Crews must fit a drone's clockwise propeller by hand: push down, turn 60°, let go. Design the motor's half of that lock. Datum: the top of the motor's bell, 15.4 mm across, z up. It has three M1.6 threads at a radius of 5.3 mm, and a ground 3 mm shaft runs up through the middle. The propeller's boss has a radius of 5.55 mm. Its three lugs reach 7.15 mm, span 32° each and lie between z = 2.7 and 4.3 when locked; its hub starts at z = 7.1. A spring, 7 mm across of 0.8 mm wire, stands round the shaft and pushes the propeller up with 11 N. Thrust adds 6.7 N, and drag turns the propeller back with up to 0.12 N m. The anticlockwise propeller, with a 5 mm boss and lugs to 7.75 mm, must not go in. Dust, 9,000 rpm. 6,000 a year.

Ledges, slots and pockets in one small cup are a job for moulding, and glass-filled nylon takes the load easily: 17.7 N on three lugs is about 1 MPa.

The cup is 19.4 mm across at its base and 6.1 mm high, so the hub clears it by 1 mm and can be pushed down. Three slots let the lugs in. From each, a track leads under a 2.4 mm ledge to a pocket 0.6 mm higher, where the spring lifts the lug. The pocket ends at a wall, and drag holds the lug against it.

The lug room ends at 7.3 mm, so the other propeller's 7.75 mm lugs don't enter. The screws sit in the entry slots, countersunk below the lugs. A 3.05 mm bore centres the plate on the shaft, and a short spigot, 0.2 mm over the spring's bore, keeps the spring from dropping out. The tracks are open below, so the mould needs no slides.

CAD program (FreeCAD, mm):

```python
"""Clockwise lock plate. The propeller's twist lock: a cup with three ledges. The propeller is pushed down and turned against the motor's sense, so that its drag holds it at the end walls. z = 0 is the motor's seat; the top of the bell, on which the plate lies, is at z = 21.5."""

import math
import FreeCAD as App
import Part
from FreeCAD import Vector

NECK_TOP = 21.5
PILOT_D = 3.05
PLATE_D, PLATE_TOP, CUP_D, CUP_FLOOR, CUP_TOP = 19.4, 24, 18.4, 23.3, 27.6
LOCK_KEYS = {1: (5, 7.75), -1: (5.55, 7.15)}  # by hand, the radii of the propeller's boss and lugs: the one's boss and the other's lugs don't enter the wrong lock
LUG_ANGLES, LUG_ARC, LUG_Z, LOCK_TURN, POCKET_DEPTH, LOCK_PLAY = (30, 150, 270), 32, (24.2, 25.8), 60, 0.6, 0.15
LOCK_SCREW_R = 5.3
SPRING_ROOF = 29.4


def slope(degrees):
    return math.tan(math.radians(degrees))


def polar(radius, degrees):
    return radius * math.cos(math.radians(degrees)), radius * math.sin(math.radians(degrees))


def sector(radii, angles, start, end, draft):
    """A piece of a ring about z, from start to end, narrowing by its draft."""
    def outline(z, inset):
        (low, high), arcs = sorted(angles), []
        for r in (radii[0] + inset, radii[1] - inset):
            turn = math.degrees(inset / r)
            arcs.append([Vector(*polar(r, a), z) for a in (low + turn, (low + high) / 2, high - turn)])
        inner, outer = arcs
        return Part.Wire([Part.Arc(*outer).toShape(), Part.makeLine(outer[2], inner[2]), Part.Arc(*inner[::-1]).toShape(), Part.makeLine(inner[0], outer[0])])

    return Part.makeLoft([outline(start, 0), outline(end, abs(end - start) * slope(draft))], True, True)


def turned(points):
    """The solid of revolution about z, from (radius, z) points."""
    corners = [Vector(r, 0, z) for r, z in points]
    return Part.Face(Part.makePolygon(corners + corners[:1])).revolve(Vector(0, 0, 0), Vector(0, 0, 1), 360)


def rim(shape, radius, z):
    """The circular edges about z with this radius, at this height."""
    return [e for e in shape.Edges if isinstance(e.Curve, Part.Circle)
            and abs(e.Curve.Radius - radius) < 1e-4 and abs(e.Curve.Center.z - z) < 1e-4]


LOCK_SCREWS = [polar(LOCK_SCREW_R, angle + LOCK_TURN) for angle in LUG_ANGLES]  # one in each of the lock's entry slots
LOCK_SPRING = (0.8, 7, SPRING_ROOF - CUP_FLOOR, 8.3)  # wire, outside, fitted and free length


def lock_tracks(hand):
    """Under each ledge: the way from the entry slot, and the pocket, which ends at the wall that drives the propeller. Both are open below, for the mould."""
    (boss, reach), half = LOCK_KEYS[hand], LUG_ARC / 2 + 1
    radii, slot_edge = (boss + LOCK_PLAY - 0.3, reach + LOCK_PLAY), LOCK_TURN - half - 7
    return [solid for angle in LUG_ANGLES for solid in (
        sector(radii, (angle, angle + hand * (slot_edge + 1)), LUG_Z[1] - POCKET_DEPTH, NECK_TOP, -0.6),
        sector(radii, (angle - half, angle + half), LUG_Z[1], NECK_TOP, -0.6))]


def lock_slots(hand):
    """Where the lugs go in."""
    (boss, reach), half = LOCK_KEYS[hand], LUG_ARC / 2 + 2
    return [sector((boss - 1, reach + LOCK_PLAY), (angle + hand * (LOCK_TURN - half - 6), angle + hand * (LOCK_TURN + half)), CUP_FLOOR, CUP_TOP, -0.6) for angle in LUG_ANGLES]


hand = -1

r, cup, bore, spigot_r, pilot = PLATE_D / 2, CUP_D / 2, LOCK_KEYS[hand][0] + LOCK_PLAY, LOCK_SPRING[1] / 2 - LOCK_SPRING[0] + 0.1, PILOT_D / 2
spigot_top = CUP_FLOOR + 0.8  # 0.2 over the spring's bore: the end coil opens and grips it
plate = turned([(pilot + 0.3, NECK_TOP), (r - 0.3, NECK_TOP), (r, NECK_TOP + 0.4), (r, PLATE_TOP), (cup + 0.05, PLATE_TOP), (cup, CUP_TOP), (bore + 0.35, CUP_TOP), (bore + 0.05, CUP_TOP - 0.3), (bore, CUP_FLOOR),
                (spigot_r, CUP_FLOOR), (spigot_r, spigot_top - 0.2), (spigot_r - 0.2, spigot_top), (pilot, spigot_top), (pilot, NECK_TOP + 0.3)])
plate = plate.makeFillet(0.3, rim(plate, r, PLATE_TOP) + rim(plate, cup, CUP_TOP))
plate = plate.cut([*lock_slots(hand), *lock_tracks(hand)]).removeSplitter()
screw = turned([(0, NECK_TOP), (0.9, NECK_TOP), (0.9, CUP_FLOOR - 0.6), (1.5, CUP_FLOOR), (0, CUP_FLOOR)])
plate = plate.cut([screw.translated(Vector(*at, 0)) for at in LOCK_SCREWS]).removeSplitter()

result = plate
Part.show(result)
```
